A robot's lower arm has two cheeks, each an open tray that needs closing. One holds a belt drive, the other the harness. I would like a single cover for both: 6,000 a year.

The tray's rim is flat. Its outline has a 72 mm radius round the lower joint and 51 mm round the upper, 270 mm away, joined by hollow sides of 100 mm radius centred at (±155, 82) from the lower joint. M3 threads are at (±51, 46) and (±38, 236).

What stands above the rim, taking the worse side each time: 20 mm close to the lower joint, 15 mm out to 42 mm from it, 14 mm at y = 175, 12 mm at y = 230. Moving leads need about 2 mm more.

People lean on the arm and bump into it, so no sharp edges or projecting screw heads. It must not carry a flame.

The outline is symmetrical, so one shape fits left and right if it clears the tallest contents of both. I mould it in PC-ABS V0, 2.5 mm thick.

The contents get lower toward the upper joint, and so does the cover. Its top is 26 mm above the rim at the lower joint and leans by 2.1°, down to 16 mm at the upper. Inside that leaves 23.5 mm over the 20 mm harness, 17 mm at y = 175 and 15 mm at y = 230, about 3 mm clear everywhere. A flat top at full height would make the arm 10 mm thicker at the elbow on each side.

A bevel, 23 mm wide and 9 mm deep, runs round the top, with its edges rounded so that a knock slides off. The four screws sit in wells 6.6 mm across that go down to a 2.5 mm floor at the rim, so their heads clamp the cover directly against the tray and lie below the surface. Cut plainly through the sloping bevel, these wells would have sharp mouths, which you rule out, so the mouths are rounded by 0.5 mm.

CAD program (CadQuery, mm):

```python
"""Arm cover."""

import math
import cadquery as cq

ARM_LENGTH = 270
SKIN = 2.5
LONG_DRAFT = math.tan(math.radians(1.1))
CLEAR = {3: 3.4, 4: 4.5, 5: 5.5}
CHEEK = [(0, 0, 72), (155, 82, -100), (0, ARM_LENGTH, 51), (-155, 82, -100)]
CHEEK_SEAM = 79
COVER_CROWN, COVER_LEAN, COVER_BEVEL = 105, 2.1, (23, 9)
COVER_SCREWS = [(s * x, y) for x, y in ((51, 46), (38, 236)) for s in (1, -1)]
WELL_EDGE = 0.5  # rounds the mouths of the screw wells


def tangents(circles, inset=0):
    """For each circle of an outline: where its arc starts, its middle and where it ends."""
    normals = [math.atan2(b[1] - a[1], b[0] - a[0]) - math.acos((a[2] - b[2]) / math.dist(a[:2], b[:2])) for a, b in zip(circles, circles[1:] + circles[:1])]
    arcs = []
    for k, (x, y, r) in enumerate(circles):
        turn = (normals[k] - normals[k - 1]) % math.tau - (math.tau if r < 0 else 0)
        arcs.append([(x + (r - inset) * math.cos(a), y + (r - inset) * math.sin(a)) for a in (normals[k - 1] + turn * f for f in (0, 0.5, 1))])
    return arcs


def outline(plane, circles, inset=0):
    arcs = tangents(circles, inset)
    sketch = cq.Workplane(plane).moveTo(*arcs[0][0])
    for arc, following in zip(arcs, arcs[1:] + arcs[:1]):
        sketch = sketch.threePointArc(arc[1], arc[2]).lineTo(*following[0])
    return sketch.close().val()


def rods(spots, d, start, end):
    """Round bosses or holes at spots, widening by the draft from start to end."""
    rod = cq.Solid.makeCone(d / 2, d / 2 + (end - start) * LONG_DRAFT, end - start)
    return cq.Workplane("XY", origin=(0, 0, start)).pushPoints(spots).eachpoint(lambda loc: rod.moved(loc), True)


def lies_on(edge, plane):
    return all(abs(plane.toLocalCoords(edge.positionAt(t)).z) < 1e-3 for t in (0, 0.5, 1))


def arm_cover_body(inset=0):
    """A cover's body: a wall from the rim to the shoulder, and a bevel from there to the top, both blended."""
    width, drop = COVER_BEVEL
    lean = math.radians(COVER_LEAN)
    rim = cq.Plane(origin=(0, 0, -inset))
    top = cq.Plane(origin=(0, 0, COVER_CROWN - CHEEK_SEAM - inset), xDir=(1, 0, 0), normal=(0, math.sin(lean), math.cos(lean)))
    shoulder = cq.Plane(origin=top.toWorldCoords((0, 0, 0.3 * inset - drop)), xDir=top.xDir, normal=top.zDir)
    sections = [outline(rim, CHEEK, inset), outline(shoulder, CHEEK, inset + 0.8), outline(top, CHEEK, width + 0.2 * inset)]
    body = cq.Workplane(obj=cq.Solid.makeLoft(sections, True))
    body = body.edges().filter(lambda e: lies_on(e, top)).fillet(25 - inset)
    return body.edges().filter(lambda e: lies_on(e, shoulder)).fillet(6 - inset)


room = arm_cover_body(SKIN).cut(rods(COVER_SCREWS, 10, 0, 30))
cover = (
    arm_cover_body()
    .cut(room)
    # The recesses that take the screw heads
    .cut(rods(COVER_SCREWS, 6.6, SKIN, 30))
    .cut(cq.Workplane("XY", origin=(0, 0, -1)).pushPoints(COVER_SCREWS).circle(CLEAR[3] / 2).extrude(6))
)
# The mouths are the only edges this close to a screw's axis that lie wholly above the well's floor
cover = (
    cover.edges()
    .filter(lambda e: e.BoundingBox().zmin > 2 * SKIN and any(math.dist(e.positionAt(0.5).toTuple()[:2], spot) < 4 for spot in COVER_SCREWS))
    .fillet(WELL_EDGE)
)

result = cover
```
